The end position of a small air slide is set by screwing this piece in or out, over 12 mm. It sits in an M10 x 1 thread through about 12 mm of aluminium. From the rear face of that metal, its front end stands 12.9 mm forward at full stroke and 24.9 mm at the shortest. A sleeve with the same thread, 22 mm long, locks it against that face, and the setting tool has to reach it through the sleeve. In front it strikes a plastic pad 7.2 mm across; in an overload it meets the hard steel rim around the pad, 7.8 mm inside and 9 mm outside. Design for blows of 1,137 N at every cycle. Quantity: 4,000 a year.

Length comes first. At the shortest stroke the front end is 24.9 mm forward, and the sleeve still needs a good grip, so a length of 32 mm leaves 7.1 mm of the stud in it. At full stroke the tail is 19.1 mm into the 22 mm sleeve and doesn't project.

A 5 mm hexagon socket in the tail is reached through the sleeve. The nose is flat and 8.7 mm across, wide enough to cover the pad and land on the rim. It is also just below the thread's core, so a nose bruised by overloads can still be screwed out. The blow puts 1,137 / 59 = 19 MPa on the nose's section.

I turn it from 42CrMo4 bar that is bought tempered to 30 HRC. That resists the rim without hardening afterwards, which could distort the thread. Zinc plating finishes it.

The part in FreeCAD (millimetres):

```python
"""Stop stud."""

import math

import FreeCAD as App
import Part
from FreeCAD import Vector

STOP_THREAD = 10
STUD_NOSE_D, STUD_NOSE_L, STUD_NOSE_EDGE = 8.7, 1.2, 0.1
STUD_L, STUD_CHAMFER = 32, 0.8
STUD_KEY, STUD_KEY_DEPTH = 5, 5
STUD_PILOT_D, STUD_PILOT_DEPTH = 5.1, 5.8
STUD_PILOT_MOUTH = 6  # diameter of the 90 degree countersink
STUD_PILOT_POINT = 140  # the drill's angle


def polygon(points):
    return Part.Face(Part.makePolygon([*points, points[0]]))


def turned(profile):
    """Revolves (diameter, z) corners about Z."""
    face = polygon([Vector(d / 2, 0, z) for d, z in profile])
    return face.revolve(Vector(0, 0, 0), Vector(0, 0, 1), 360)


def hex_socket(across_flats, z, depth):
    """A key socket from the face at z; a negative depth goes down."""
    r = across_flats / 2 / math.cos(math.radians(30))
    angles = [math.radians(60 * i) for i in range(6)]
    face = polygon([Vector(r * math.cos(a), r * math.sin(a), z) for a in angles])
    return face.extrude(Vector(0, 0, depth))


d = STOP_THREAD
stud = turned([(0, 0), (STUD_NOSE_D - 2 * STUD_NOSE_EDGE, 0), (STUD_NOSE_D, STUD_NOSE_EDGE), (STUD_NOSE_D, STUD_NOSE_L),
               (d, STUD_NOSE_L + (d - STUD_NOSE_D) / 2), (d, STUD_L - STUD_CHAMFER), (d - 2 * STUD_CHAMFER, STUD_L), (0, STUD_L)])

cone = STUD_PILOT_D / 2 / math.tan(math.radians(STUD_PILOT_POINT / 2))
pilot = turned([(0, STUD_L), (STUD_PILOT_MOUTH, STUD_L),
                (STUD_PILOT_D, STUD_L - (STUD_PILOT_MOUTH - STUD_PILOT_D) / 2),
                (STUD_PILOT_D, STUD_L - STUD_PILOT_DEPTH), (0, STUD_L - STUD_PILOT_DEPTH - cone)])
stud = stud.cut(pilot)
stud = stud.cut(hex_socket(STUD_KEY, STUD_L, -STUD_KEY_DEPTH))

result = stud
Part.show(result)
```
